This shelf carries the video unit of a small drone above its circuit boards. Datum: the craft's middle, nose toward −y, sizes in mm.

- Rests on three posts with M2 screws at (±10.5, −15.8) and (0, 44). The front screws are 5 long and should enter the posts by 3.5. The tail screw also holds the canopy.
- Video unit, 37.8 wide, from y = −24.5 to 19.5, 38 g, on adhesive foam. A tie 2.5 wide and 1 thick goes lengthwise round unit and shelf.
- Light bar 22 x 6 centred at (0, 24.2).
- A pin must reach a button on the board below at (2.5, 29.5).
- Live boards lie below; screw tips come within 1.5 of the underside.
- Full thrust loads the unit with about 1.1 N.
- 3,000 a year.

At 1.1 N the load is slight: between the posts it bends the shelf by about 11 N·mm, or 1 MPa. The screws settle the thickness: 5 mm less 3.5 mm in the post leaves 1.5 mm. Phenolic laminate insulates over live boards, and a router cuts it from sheet without tooling.

The front is 32 mm wide, so the video unit overhangs by 2.9 mm a side. Behind the unit the shelf narrows to 22.4 mm, enough for the light bar, and then to a 6.4 mm tongue that only has to reach the tail post.

The tie passes round the front edge, which is flush with the unit, and through a slot of 4.2 x 3 mm that starts at the unit's rear face, so it pulls straight down. A 2.2 mm hole over the button lets a pin through. It matches the screw holes, so one drill makes all four.

The model, in build123d:

```python
"""Deck. Carries the video unit, the LED bar and the canopy's tail"""

import math
from build123d import *

M2_CLEAR = 2.2
TAIL_Y = 47.2
STACK_Y = 18
BOOT_BUTTON = (2.5, 11.5)
DECK_T = 1.5
DECK_HALF = 16
DECK_NECK = 11.2
TAIL_POST = (0, 44)
POSTS = [(10.5, -15.8), (-10.5, -15.8), TAIL_POST]
UNIT_L = 44
UNIT_Y = -2.5
UNIT_FRONT = UNIT_Y - UNIT_L / 2
UNIT_REAR = UNIT_Y + UNIT_L / 2
TIE_SLOT_Y, TIE_SLOT, TIE_SLOT_R = UNIT_REAR + 1.5, (4.2, 3), 0.8  # the unit's tie passes through pad and deck


def rounded(corners):
    """A face through corners (u, v, radius)."""
    points, arcs = [Vector(u, v) for u, v, _ in corners], []
    for k, (p, (_, _, r)) in enumerate(zip(points, corners)):
        a, b = (points[k - 1] - p).normalized(), (points[(k + 1) % len(points)] - p).normalized()
        half = math.acos(a.dot(b)) / 2
        arcs.append((p + a * (r / math.tan(half)), p + (a + b).normalized() * (r / math.sin(half) - r), p + b * (r / math.tan(half))) if r else (p, p))
    edges = []
    for arc, following in zip(arcs, arcs[1:] + arcs[:1]):
        edges += [Edge.make_three_point_arc(*arc)] if len(arc) == 3 else []
        edges += [Edge.make_line(arc[-1], following[0])] if (arc[-1] - following[0]).length > 1e-6 else []
    face = Face(Wire(edges))
    return face if face.normal_at().Z > 0 else -face


def mirrored(half):
    return half + [(-u, v, r) for u, v, r in half[::-1]]


with BuildPart() as deck:
    with BuildSketch():
        add(rounded(mirrored([(DECK_HALF, UNIT_FRONT, 2), (DECK_HALF, UNIT_REAR - 1, 2), (DECK_NECK, UNIT_REAR + 1, 2), (DECK_NECK, 28, 4), (3.2, 39, 4), (3.2, TAIL_Y, 3)])))
        with Locations((0, TIE_SLOT_Y)):
            RectangleRounded(*TIE_SLOT, TIE_SLOT_R, mode=Mode.SUBTRACT)
    extrude(amount=DECK_T)
    with Locations(POSTS):
        Hole(M2_CLEAR / 2)
    with Locations((BOOT_BUTTON[0], STACK_Y + BOOT_BUTTON[1])):
        Hole(M2_CLEAR / 2)  # a pin reaches the flight controller's boot button through it

result = deck.part
```
